Inner frame for part of a drone's left wing, between a boom rib and the next frame outboard. It holds the skins in shape and passes their load to the spar.

Datum: root leading edge, on the drone's centre line; x out, y aft, z up, in mm.

- Span: x 460 to 823. Chord inside the skins: 268 to 229, its nose running aft from y 0.75 to 20.6 and up from z 0 to 31.7; section NACA 4412 thinned to 11.5%, set 2.5° nose up, rising 5°.
- Skins: 0.75 ABS, upper and lower, meeting at the leading edge. Local suction reaches 1 kPa.
- Main spar axis: through x 466, y 85, z 6.5, rising 5°. Diameter 20 as far as x 530, then 15.8. The shell slides up to 1.4 along it with heat.
- Rear spar: diameter 13.9, ends at x 463, y 175, z 1.2.
- Outboard frame: meets this one at x 823. At mid-depth it has a 4.2 hole at y 59 and a 4.2 x 6 slot at y 162.
- Aileron: beyond x 663, stay 10 ahead of its hinge line, which runs from y 199 at x 670 to y 194 at x 823.
- Two thin leads pass through lengthwise.

50 a year.

Thin skins set the spacing. A 0.75 mm ABS strip held 38 mm apart bows about 0.07 mm at 1 kPa. At 76 mm it would bow 16 times as much, over 1 mm, and spoil the section.

So six webs run along the span, nowhere more than 38 mm apart; the rearmost stops at the aileron. They are 0.8 mm thick and slotted to save weight. Four ribs tie them together, the middle two 1.2 mm thick and the end ones 1.1 mm. I print the whole frame in PA12: it is open on all sides, so powder falls out, and it needs no tool.

- Rings carry the main spar at x 515, 655 and 823; the first two are 5 mm wide, the last 2.5 mm. Their bores are 0.4 mm over the spar, which lets it slide.
- A short seat takes the rear spar's end and sets the wing's twist.
- A 10 mm strip along the nose backs the skins' seam.
- Two 4 mm pegs stand 4 mm out of the outer face. The front one locates in the hole; the rear one sets the twist in the slot, even if the pitch is 1 mm out.
- Windows in the ribs pass the leads.

CAD program (CadQuery, mm):

```python
"""Left middle lattice."""

import math
import cadquery as cq

BOND = 0.05
KINK_X = 460
TIP_X = 1216
ROOT_CHORD = 269
SKIN = 0.75
STATIONS = ((0, SKIN, 0, ROOT_CHORD - SKIN), (KINK_X, SKIN, 0, ROOT_CHORD - SKIN), (TIP_X, 42, 66, 186))
THICK, CAMBER, INCIDENCE = 0.115, 0.04, 2.5  # NACA 4412, thinned to 11.5 %
SPAR_Y = 85
SPAR_Z = 6.5
REAR_Y = 175
REAR_Z = 1.2
REAR_D = 13.9
SPAR_PLAY = 0.4
REAR_STUB = 3
DIHEDRAL = 5
KINK_D = 20
KINK_BEND_X = 466
OUTER_SPAR_D = 15.8
WEB, WEB_CHORD, WEB_PITCH, RIB_THICK, NOSE_STRIP = 0.8, 3, 36, 1.2, 10
WEBS = ((35, 60), (72, 74), (110, 105), (148, 140), (186, 162), (222, 196))  # y out to the boom, y at the tip; no two are over 38 apart
LATTICE_JOINT_X = 823
MIDDLE_RIB_X = (515, 655)
LATTICE_PEG_Y = (59, 162)
LATTICE_PEG = 4
SPAR_SEAT = 5
AILERON_X = (670, 1030)
AILERON_CUT = 0.76
AILERON_DEPTH = 2.9
CHEEK, END_GAP = 6, 0.5
OUTER_SPAR = cq.Vector(math.cos(math.radians(DIHEDRAL)), 0, math.sin(math.radians(DIHEDRAL)))  # the way out along the spar


def between(rows, at):
    """The row at that value of the first column, on straight lines between the given ones."""
    a, b = next(((a, b) for a, b in zip(rows, rows[1:]) if at <= b[0]), rows[-2:])
    return [p + (q - p) * (at - a[0]) / (b[0] - a[0]) for p, q in zip(a, b)]


def steps(a, b, count):
    return [a + (b - a) * k / count for k in range(count + 1)]


def skin_point(span, u, side, out=0.0):
    """The point at the fraction u of the chord, on the upper (1) or lower (-1) side, that far outside the core."""
    _, nose, height, chord = between(STATIONS, span)

    def core(u):
        half = 5 * THICK * (0.2969 * u ** 0.5 - 0.126 * u - 0.3516 * u ** 2 + 0.2843 * u ** 3 - 0.1036 * u ** 4)
        mean = CAMBER * ((0.8 * u - u * u) / 0.16 if u < 0.4 else (0.2 + 0.8 * u - u * u) / 0.36)
        return cq.Vector(nose + u * chord, height + chord * (mean + side * half - u * math.tan(math.radians(INCIDENCE))), 0)

    way = (core(u + 1e-4) - core(max(u - 1e-4, 0))).normalized()
    normal = cq.Vector(-1, 0, 0) if u < 1e-9 else cq.Vector(-way.y, way.x, 0) * side
    p = core(u) + normal * out
    return cq.Vector(span, p.x, p.y)


def fractions(end=1.0, count=22):
    return [end * (1 - math.cos(t)) for t in steps(0, math.pi / 2, count)]


def flank(span, side, out, end):
    points = [skin_point(span, u, side, out) for u in fractions(end)]
    return cq.Edge.makeSpline(points, parameters=list(range(len(points))))


def foil(span, out, end):
    upper, lower = (flank(span, side, out, end) for side in (1, -1))
    return cq.Wire.assembleEdges([upper, cq.Edge.makeLine(upper.endPoint(), lower.endPoint()), lower])


def wing_body(a, b, out, end):
    return cq.Solid.makeLoft([foil(span, out, end) for span in (a, b)], True)


def core_at(x, y, side):
    _, nose, _, chord = between(STATIONS, x)
    return skin_point(x, (y - nose) / chord, side)


def lane(x, y):
    """Halfway between the wing's skins."""
    return (core_at(x, y, 1) + core_at(x, y, -1)) * 0.5


def depth_at(x, y):
    return core_at(x, y, 1).z - core_at(x, y, -1).z


def web_y(web, x):
    return web[0] + (web[1] - web[0]) * max(x - KINK_X, 0) / (TIP_X - KINK_X)


def shear_web(web, ribs):
    """An upright wall along the span, slotted between the ribs."""
    a, b = (cq.Vector(x, web_y(web, x), 0) for x in (ribs[0] - 3, ribs[-1] + 3))
    length = (b - a).Length
    plane = cq.Plane(a, b - a, (b - a).cross(cq.Vector(0, 0, 1)))
    on_web = lambda x: plane.toLocalCoords(lane(x, web_y(web, x)))
    wall = cq.Workplane(plane).moveTo(length / 2, 35).rect(length, 130)
    for start, end in zip(ribs, ribs[1:]):
        posts = steps(start + 1, end - 1, round((end - start) / WEB_PITCH))
        for p, q in zip(posts, posts[1:]):
            height = min(round(depth_at(q, web_y(web, q)) - 2 * WEB_CHORD), round(q - p) - 7)
            if height >= 5:
                middle = on_web((p + q) / 2)
                reach = on_web(q - 2.5 - height / 2) - middle
                half, angle = math.hypot(reach.x, reach.y), math.degrees(math.atan2(reach.y, reach.x))
                wall = wall.moveTo(middle.x, middle.y).slot2D(2 * half + height, height, angle)
    return wall.extrude(WEB / 2, both=True)


def cross_rib(x, fields):
    """A rib about x, with a window in each of those fields between two webs."""
    rib = cq.Workplane("YZ", origin=(x, ROOT_CHORD / 2, 35)).rect(ROOT_CHORD + 10, 130).extrude(RIB_THICK / 2, both=True)
    for k in fields:
        front, back = web_y(WEBS[k], x) + 2.5, web_y(WEBS[k + 1], x) - 2.5
        top, bottom = (pick(core_at(x, y, side).z for y in (front, back)) - side * WEB_CHORD for pick, side in ((min, 1), (max, -1)))
        window = (
            cq.Workplane("XY", origin=(x, (front + back) / 2, (top + bottom) / 2))
            .box(2 * RIB_THICK, back - front, top - bottom)
            .edges("|X")
            .fillet(2.5)
        )
        rib = rib.cut(window)
    return rib


def lattice(a, b, between_ribs, fields, solid):
    """Ribs, webs and a nose strip in one piece, from a to b. The webs hold the skins flat, and the strip laps their seam. fields: each rib's windows."""
    ribs = [a + RIB_THICK / 2 - 0.1, *between_ribs, b - RIB_THICK / 2 + 0.1]
    strip = [(x, between(STATIONS, x)[1] + NOSE_STRIP) for x in (a - 1, b + 1)]
    walls = (
        cq.Workplane("XY", origin=(0, 0, -30))
        .polyline([*strip, (b + 1, -10), (a - 1, -10)])
        .close()
        .extrude(130)
        .cut(wing_body(a - 2, b + 2, -BOND - WEB, 0.12))
    )
    for part in [*(cross_rib(x, windows) for x, windows in zip(ribs, fields)), *(shear_web(web, ribs) for web in WEBS), *solid]:
        walls = walls.union(part)
    return walls.intersect(wing_body(a, b, -BOND, 0.93))


def spanwise(at, a, b, d):
    """A rod through that point, parallel to the outer spar."""
    return cq.Solid.makeCylinder(d / 2, b - a, at + OUTER_SPAR * a, OUTER_SPAR)


def outer_spar_at(x, length, d):
    along = (x - KINK_BEND_X) / OUTER_SPAR.x
    return spanwise(cq.Vector(KINK_BEND_X, SPAR_Y, SPAR_Z), along - length / 2, along + length / 2, d)


def aileron_room():
    """What the aileron and its frame take out of the lattice."""
    a, b = (skin_point(x, AILERON_CUT, 1, SKIN) - cq.Vector(0, 0, AILERON_DEPTH) for x in AILERON_X)
    length = round((b - a).Length, 1)
    way = (b - a).normalized()
    hinge = cq.Plane(a, way, cq.Vector(0, 0, 1) - way * way.z)
    end = END_GAP + CHEEK + 0.1
    return cq.Workplane(hinge).workplane(offset=-40).center(-end, -10.1).box(length + 2 * end, 100.1, 70, centered=False)


def make_left_middle_lattice():
    a, b = KINK_X + 0.1, LATTICE_JOINT_X
    seats = [(MIDDLE_RIB_X[0], KINK_D), (MIDDLE_RIB_X[1], OUTER_SPAR_D), (b, OUTER_SPAR_D)]
    rear = cq.Vector(KINK_X + REAR_STUB / 2, REAR_Y, REAR_Z)
    solid = [*(outer_spar_at(x, SPAR_SEAT, d + 2.8) for x, d in seats), spanwise(rear, -4, 2, REAR_D + 2.6)]
    frame = lattice(a, b, MIDDLE_RIB_X, [(0, 2, 4), (0, 2, 3, 4), (0, 2, 3), (2,)], solid)
    for y in LATTICE_PEG_Y:
        frame = frame.union(spanwise(lane(b, y), -0.7, LATTICE_PEG, LATTICE_PEG))
    for x, d in seats:
        frame = frame.cut(outer_spar_at(x, 12, d + SPAR_PLAY))
    return (
        frame.cut(outer_spar_at(a, 8, KINK_D + 1.6))
        .cut(spanwise(rear, -5, 5, REAR_D + SPAR_PLAY))
        .cut(aileron_room())
    )


result = make_left_middle_lattice()
```
